Behind each air-inlet flap of a load bank sits a fan that must sometimes come out. This part carries the flap and fills the wall opening, and it is taken off whole to free the way. Datum: middle of the wall opening, on the wall's outer face.

- Wall opening: 890 wide, 850 high. A steel seat lies 3 mm behind the outer face.
- The seat has fourteen M8 threads: at x = ±415, y = ±125.5 and ±376.5; and at x = -340, 0 and 340, y = ±398.
- Flap: 777 x 701, centre 8 below the datum, with 3 mm of gap all round. Its hinges are welded on above it, and a lining box is welded on behind.
- It is handled by its edges, outdoors.
- Hand tools only.
- 160 a year.

A flat plate does all of this. At 3 mm thick it lies flush with the wall when it rests on the seat, and mild steel takes the welds of hinges and lining. It measures 886 x 846 mm, which leaves 2 mm all round to drop it into a welded opening.

The flap and its gap give a cut-out of 783 x 707 mm, 8 mm below the middle. That leaves about 77 mm of plate above for the hinges, 61 below and 51 at each side. The side screws stand in the middle part of their strips, 28 mm from the outer edge.

The fourteen holes are 9 mm for M8, so the plate can shift a little to find all threads. Everything is laser cut in one setting, with no folds. Because hands grip the plate, all edges of its outer face, holes excepted, are broken by 0.3 mm. The outer edge of its back is broken by 0.3 mm as well: fingers close round it when the hatch is lifted off, and the laser leaves it sharp. Round the cut-out the back stays square, for the lining is welded on there.

CAD program (CadQuery, mm):

```python
"""End hatch frame."""

import cadquery as cq

WIDTH = 2100
PLATE = 3
EDGE_BREAK = 0.3  # of the cut edges that a hand meets
FITTING_Y = 130
BAY_Y = WIDTH / 2 - FITTING_Y
SILL_TOP = 165
END_TUBE = 60
END_BAY_W = BAY_Y - END_TUBE / 2
END_HATCH_TOP = 1015
GAP = 3
HATCH_W, HATCH_H = END_BAY_W, END_HATCH_TOP - SILL_TOP
FLAP_W, FLAP_H, FLAP_UP = 780, 704, -8
SIDE_SCREW_X, SIDE_SCREW_PITCH = 415, 251
TOP_SCREW_PITCH, TOP_SCREW_Y = 340, 398
CLEAR = {3: 3.4, 4: 4.5, 5: 5.5, 6: 6.6, 8: 9, 10: 11}

frame = (
    cq.Workplane("XY", origin=(0, 0, -PLATE))
    .rect(HATCH_W - 4, HATCH_H - 4)
    .extrude(PLATE)
    .edges("|Z")
    .fillet(2)
    .faces("<Z")
    .edges()
    .chamfer(EDGE_BREAK)  # fingers close round the back's outer edge
)

flap_opening = (
    cq.Workplane("XY", origin=(0, FLAP_UP, -PLATE))
    .rect(FLAP_W + GAP, FLAP_H + GAP)
    .extrude(PLATE)
)
frame = frame.cut(flap_opening).faces(">Z").edges().chamfer(EDGE_BREAK)

side_screws = (
    cq.Workplane("XY", origin=(0, 0, -PLATE))
    .rarray(2 * SIDE_SCREW_X, SIDE_SCREW_PITCH, 2, 4)
    .circle(CLEAR[8] / 2)
    .extrude(PLATE)
)
top_screws = (
    cq.Workplane("XY", origin=(0, 0, -PLATE))
    .rarray(TOP_SCREW_PITCH, 2 * TOP_SCREW_Y, 3, 2)
    .circle(CLEAR[8] / 2)
    .extrude(PLATE)
)

result = frame.cut(side_screws).cut(top_screws)
```
